Needed 300 times a year: the part that keeps the outer rings of two ball bearings 7 mm apart in a 26 mm bore, inside a dry underwater gearmotor. It stands still while a 13 mm spacer of the same length turns inside it; the two must match within 0.02 mm. Only the outer 1.75 mm of each bearing's face may be touched. If a shaft seal fails, the sea pushes 1.2 kN through the part from one outer ring to the other. The shaft's own thrust can add up to 0.4 kN, through the balls of the first bearing. During assembly it travels into the bore together with shaft and bearings, and has to stay near the middle by itself until it gets there.

The load is a plain squeeze on a short, thick ring, so aluminium 6061-T6 is strong enough and keeps it light. It is turned, parted off and faced to 7 mm, and left uncoated so that its length holds.

The outside is 25.9 mm, a sliding fit in the 26 mm bore. Both ends are recessed 0.5 mm deep to 22.5 mm, which leaves a rim that meets the outer rings alone. Inside its 0.3 mm edge chamfer that rim is about 105 mm², so the full 1.6 kN presses at 15 MPa.

The 13.5 mm bore leaves 0.25 mm round the turning spacer. That is enough to run free, and close enough for the inner spacer to hold this one near the middle on its way in.

CAD program (FreeCAD, mm):

```python
"""Outer spacer."""

import FreeCAD as App
import Part
from FreeCAD import Vector

EDGE = 0.3  # broken edges
PLAY = 0.05
COLLAR_D = 13
BEARING_D = 26
ABUT_D, ABUT_H = 22.5, 0.5  # the rims that bear on the outer rings alone
SLEEVE_D = BEARING_D - 2 * PLAY  # the outside, which slides in the bearings' bore
SPACER_L = 7
OUTER_SPACER_BORE = COLLAR_D + 0.5  # the inner spacer keeps it near the middle on its way in


def rims(shape, d):
    """The round edges of diameter d."""
    return [e for e in shape.Edges if isinstance(e.Curve, Part.Circle) and abs(2 * e.Curve.Radius - d) < 1e-4]


spacer = Part.makeCylinder(SLEEVE_D / 2, SPACER_L)
spacer = spacer.cut(Part.makeCylinder(OUTER_SPACER_BORE / 2, SPACER_L))
for z in (0, SPACER_L - ABUT_H):
    spacer = spacer.cut(Part.makeCylinder(ABUT_D / 2, ABUT_H, Vector(0, 0, z)))
spacer = spacer.makeChamfer(EDGE, rims(spacer, SLEEVE_D))

result = spacer
Part.show(result)
```
